This level plate holds the steering bearings and the steering servo in the nose of a 25 kg unmanned aircraft. From the steering axis, forward positive, it spans between a 4 mm frame whose front face is at −62 mm and a 6 mm frame whose rear face is at +54 mm. The bearing housing passes up through it with a 26 mm body; its 54 mm flange lies underneath, with four M4 threads on a 44 mm circle. The servo's output is at −43 mm on the centre line. Its 40.4 by 20 mm body lies across the aircraft, centred 10 mm to the left, with ear screws 49.5 by 10 mm apart. In a landing the wheel, 26 mm behind the axis and 289 mm below the plate, takes 300 N up and 75 N aft. Rain reaches the bay, 165 mm wide aft, 125 forward. Make 24 a year.

The wheel's push aft loads the rear frame nearly as much as its push up, about 180 N against 205 N. The two give 75 × 289 + 300 × 26 = 29,500 N mm at the plate, which the two frames resist as a couple. Together with the direct load, the rear frame takes about 385 N. At the front edge of the servo's opening, 31 mm from that frame, the bending is 12,000 N mm. With 6 mm of thickness and about 110 mm of width left there, that is 18 MPa.

Birch plywood of that thickness is enough, laser-cut and varnished against water. I run the plate out to the pod's flanks for width, and give it two tabs 24 mm wide at each end, so each rear tab carries about 190 N.

The housing's hole is 26.2 mm, with four 4.5 mm screw holes round it. The servo drops into a 41 by 20.6 mm opening and screws into 2.1 mm pilot holes. Nearly 20 mm of wood remains between the two openings.

The model, in build123d:

```python
"""Nose gear plate. x forward, y to the left, z up; the steering axis is at x = 877, y = 0, and the plate's top at z = 344."""

import functools
import math
from build123d import *

BOND = 0.15
PLY = 4  # thickness of the frame behind the plate, at FRONT_FRAME_X
SEAM_Z = 385  # where the two shells meet
POD_WALL = 1.5
POD_DRAFT = 0.035
POD = [(-350, 69, 323, 492, 2.0, 2.0, 460, 45), (-190, 97, 295, 514, 2.3, 2.3, 492, 68), (0, 116, 274, 530, 2.6, 2.6, 521, 90),
       (200, 124, 262, 543, 2.8, 2.7, 543, 98), (400, 124, 261, 545, 2.8, 2.7, 545, 98), (600, 115, 270, 529, 2.7, 2.6, 529, 90),
       (780, 98, 286, 507, 2.5, 2.5, 507, 75), (930, 76, 305, 483, 2.3, 2.3, 483, 60), (1010, 69, 316, 466, 2.1, 2.1, 466, 55),
       (1075, 66, 319, 451, 2.0, 2.0, 451, 50)]
NOSE_SEAM = 937
NOSE_X, NOSE_R = POD[-1][:2]
FRONT_FRAME_X = 811
NOSE_FRAME_T = 6
NOSE_FRAME_X = NOSE_SEAM - NOSE_FRAME_T
TAB = 24
SERVO_X = 46
HORN_PIN = (3, 13)
LINK_L = SERVO_X - HORN_PIN[0]
STEER_X = 877
NOSE_PLATE_Z, NOSE_PLATE_T = 344, 6
HOUSING_D = 26
HOUSING_PCD = 44
BIG_SERVO, BIG_SERVO_EARS = (40.4, 20, 26.7, 10), [(x, y) for x in (-34.85, 14.65) for y in (-5, 5)]  # standard servo bay


def sin(angle):
    return math.sin(math.radians(angle))


def cos(angle):
    return math.cos(math.radians(angle))


def ring(count, diameter, first=0):
    return [(diameter / 2 * cos(first + 360 * k / count), diameter / 2 * sin(first + 360 * k / count)) for k in range(count)]


@functools.cache
def pod_row(x):
    """The pod's sizes at x, on a fair curve through its rows, and on the nose ball beyond them."""
    if x > NOSE_X:
        r = math.sqrt(NOSE_R ** 2 - (x - NOSE_X) ** 2)
        return r, SEAM_Z - r, SEAM_Z + r, 2, 2, SEAM_Z + r, r / 2
    k = min(max(sum(x >= row[0] for row in POD) - 1, 0), len(POD) - 2)
    span = POD[k + 1][0] - POD[k][0]
    t = (x - POD[k][0]) / span

    def slope(i, column):
        (x0, a), (x1, b), (x2, c) = ((row[0], row[column]) for row in POD[min(max(i - 1, 0), len(POD) - 3):][:3])
        return (b - a) / (x1 - x0) + ((c - b) / (x2 - x1) - (b - a) / (x1 - x0)) / (x2 - x0) * (2 * POD[i][0] - x0 - x1)

    return [(1 + 2 * t) * (1 - t) ** 2 * POD[k][c] + t * (1 - t) ** 2 * span * slope(k, c) + t * t * (3 - 2 * t) * POD[k + 1][c]
            + t * t * (t - 1) * span * slope(k + 1, c) for c in range(1, len(POD[0]))]


def pod_skin(x, angle, side):
    """The outside at x, at an angle of 0 to 180 from the left seam, above (side 1) or below (-1)."""
    half, belly, top, above, below, shoulder, spine = pod_row(x)

    def reach(width, height, fullness):
        return (abs(cos(angle) / width) ** fullness + abs(sin(angle) / height) ** fullness) ** (-1 / fullness)

    if side < 0:
        r = reach(half, SEAM_Z - belly, below)
    else:
        rise = max(top - shoulder, 0)
        body, hump = reach(half, top - rise - SEAM_Z, above), reach(spine, top - SEAM_Z, above + rise / 35)
        r = (body + hump + math.hypot(body - hump, 0.2 * rise)) / 2
    draft = POD_DRAFT * min(max((NOSE_X - x) / (NOSE_X - NOSE_SEAM), 0), 1)
    return Vector(x, r * cos(angle) * (1 - draft * r * sin(angle) / half), SEAM_Z + side * r * sin(angle))


def pod_normal(x, angle, side):
    along = pod_skin(x + 0.5, angle, side) - pod_skin(x - 0.5, angle, side)
    across = pod_skin(x, min(angle + 0.5, 180), side) - pod_skin(x, max(angle - 0.5, 0), side)
    return along.cross(across).normalized() * -side


def pod_point(x, angle, side, depth=0):
    """As pod_skin, so deep under the outside."""
    side = 1 if angle in (0, 180) else side
    at = pod_skin(x, angle, side)
    if depth:
        n = pod_normal(x, angle, side)
        at -= Vector(0, n.Y, n.Z) * (depth / (n.Y ** 2 + n.Z ** 2))
    return Vector(x, at.Y, SEAM_Z) if angle in (0, 180) else at


def pod_width(x, z):
    """Half the width inside the pod at that height, less the bond."""
    side, low, high = 1 if z > SEAM_Z else -1, 0, 90
    for _ in range(18):
        at = pod_point(x, angle := (low + high) / 2, side, POD_WALL + BOND)
        low, high = (angle, high) if abs(at.Z - SEAM_Z) < abs(z - SEAM_Z) else (low, angle)
    return at.Y


NOSE_TAB_Y = 26


def plate_outline(start, end, z):
    """A level plate from flank to flank, its lower or upper face at z."""
    xs = [start + (end - start) * k / 6 for k in range(7)]
    with BuildSketch() as plan:
        with BuildLine():
            left, right = (Spline(*[(x, s * pod_width(x, z)) for x in xs]) for s in (1, -1))
            Line(left @ 0, right @ 0)
            Line(left @ 1, right @ 1)
        make_face()
    return plan.face()


STEER_SERVO_AT = Pos(STEER_X - LINK_L, 0, NOSE_PLATE_Z) * Rot(0, 0, -90)

start = FRONT_FRAME_X + PLY
with BuildPart() as part:
    with BuildSketch(Plane.XY.offset(NOSE_PLATE_Z)):
        add(plate_outline(start, NOSE_FRAME_X, NOSE_PLATE_Z - NOSE_PLATE_T))
        for x, length in ((start, PLY), (NOSE_FRAME_X, NOSE_FRAME_T)):
            with Locations((x, NOSE_TAB_Y), (x, -NOSE_TAB_Y)):
                Rectangle(2 * length, TAB)
        with Locations((STEER_X, 0)):
            Circle(HOUSING_D / 2 + 0.1, mode=Mode.SUBTRACT)
            with Locations(*ring(4, HOUSING_PCD, 45)):
                Circle(2.25, mode=Mode.SUBTRACT)
        with Locations(Pos(0, 0, -NOSE_PLATE_Z) * STEER_SERVO_AT):
            with Locations((-BIG_SERVO[0] / 4, 0)):
                Rectangle(BIG_SERVO[0] + 0.6, BIG_SERVO[1] + 0.6, mode=Mode.SUBTRACT)
            with Locations(*BIG_SERVO_EARS):
                Circle(1.05, mode=Mode.SUBTRACT)
        with Locations((STEER_X - LINK_L, -36)):
            Circle(7, mode=Mode.SUBTRACT)
    extrude(amount=-NOSE_PLATE_T)

result = part.part
```
